- This deck closes the servo bay of a small walking robot from above and carries the posts of a battery rack.
- Datum: deck centre, x to the rear, y to the right.
- Side walls: inner faces at y = ±46.5, 3 mm thick, each with a 24.3 × 3.3 mm slot at x = 0 and 3.4 mm holes at x = ±32.5.
- Below: two cross members at x = ±32.5, with upward tenons 30 × 3 mm, centred on y = 0.
- Above: two posts in the planes y = ±31, centred on x = 0, with tenons 20 × 3 mm. Their feet stand on the deck and are 34 mm long in x.
- Screws of the servos below lie at x = ±24, y = ±23 and ±33. A hexagon key must reach them from above.
- One flat servo lead, 3.6 mm wide, comes up at x = 27 on each side, y = ±28.
- End plates: inner faces at x = ±57. Other leads rise behind the deck and need 10 mm.
- Load: 10 N down at x = −33, brought in by the posts.
- Dry rooms; 20 a year.

Everything this deck meets is a tab, a tenon or a screw, so a laser-cut sheet of 3 mm birch plywood does the whole job. It measures 90 × 93 mm between the walls and 99 mm over its tabs. Its 90 mm length leaves 12 mm for the leads behind it.

The eight servo screws lie in four pairs, 10 mm apart. One 10 × 16 mm hole over each pair lets the key in, and the rear two holes also pass the servo leads. That saves separate lead holes. Their 3 mm corner radius keeps 2.6 mm of wood between a hole and the end of the nearest T-slot.

The post mortises are 20.3 × 3.3 mm, 0.3 mm over the tenon each way, and are glued. They end more than 9 mm short of the key holes. The posts' feet, which bear the press on the rack, reach x = ±17 and end 2.5 mm short of those holes, so they still stand on whole wood.

Each side has a tab between two T-slots for M3 nuts, so the walls stay removable.

CAD program (CadQuery, mm):

```python
"""Upper deck."""

import cadquery as cq

PLY = 3                              # body
PLAY = 0.3                           # of a tab in its slot
LEAD_IN = 0.8                        # chamfer on the corners of every tab
T_SLOT_DEPTH, T_SLOT_W = 10, 3.3     # takes an M3 x 12 through one sheet
T_NUT_AT = 3.5                       # from the sheet's edge to the nut
T_NUT_POCKET = (2.3, 5.7)            # an ISO 4032 M3 nut is pressed in, and can't turn
T_NIB_GAP, T_NIB_R = 5.2, 1          # two nibs crush on the nut's flats and keep it until its screw comes
HIP_SPAN = 56
WALL_PITCH = 96
INSIDE = WALL_PITCH - PLY
DECK_L = 90
DECK_TAB, DECK_SCREW_PITCH = 24, 65
CROSS_TENON = 30
KEY_HOLE, KEY_HOLE_X = (10, 16), 24.5        # a hexagon key reaches the hip screws; the rear two pass the hip leads
BATTERY = (30, 57, 15)
BATTERY_PLAY = 1
POST_PITCH = BATTERY[1] + 2 * BATTERY_PLAY + PLY
POST_TENON = 20


def t_slot():
    """Channel for an M3 screw and pocket for its nut, running along +x from a sheet's edge."""
    nut_x = T_NUT_AT + T_NUT_POCKET[0] / 2
    nib_y = T_NIB_GAP / 2 + T_NIB_R
    channel = cq.Workplane("XY").center(T_SLOT_DEPTH / 2, 0).rect(T_SLOT_DEPTH, T_SLOT_W).extrude(PLY)
    pocket = cq.Workplane("XY").center(nut_x, 0).rect(*T_NUT_POCKET).extrude(PLY)
    nibs = cq.Workplane("XY").pushPoints([(nut_x, -nib_y), (nut_x, nib_y)]).circle(T_NIB_R).extrude(PLY)
    return channel.union(pocket).cut(nibs)


def tab_strip(width, height):
    """A strip that ends in tabs, with a lead-in at each corner."""
    return cq.Workplane("XY").rect(width, height).extrude(PLY).edges("|Z").chamfer(LEAD_IN)


def deck_blank():
    """A tab between two T-slots toward each wall, and a mortise for each cross member."""
    slot, tabs = t_slot(), tab_strip(DECK_TAB, INSIDE + 2 * PLY)
    mortises = (
        cq.Workplane("XY")
        .pushPoints([(-DECK_SCREW_PITCH / 2, 0), (DECK_SCREW_PITCH / 2, 0)])
        .rect(PLY + PLAY, CROSS_TENON + PLAY)
        .extrude(PLY)
    )
    blank = cq.Workplane("XY").rect(DECK_L, INSIDE).extrude(PLY).union(tabs).cut(mortises)
    for x in (-DECK_SCREW_PITCH / 2, DECK_SCREW_PITCH / 2):
        for side in (-1, 1):
            blank = blank.cut(
                slot.rotate((0, 0, 0), (0, 0, 1), -90 * side).translate((x, side * INSIDE / 2, 0))
            )
    return blank


post_mortises = (
    cq.Workplane("XY")
    .pushPoints([(0, -POST_PITCH / 2), (0, POST_PITCH / 2)])
    .rect(POST_TENON + PLAY, PLY + PLAY)
    .extrude(PLY)
)
key_holes = (
    cq.Workplane("XY")
    .rarray(2 * KEY_HOLE_X, HIP_SPAN, 2, 2)
    .rect(*KEY_HOLE)
    .extrude(PLY)
    .edges("|Z")
    .fillet(3)
)

result = deck_blank().cut(post_mortises).cut(key_holes)
```
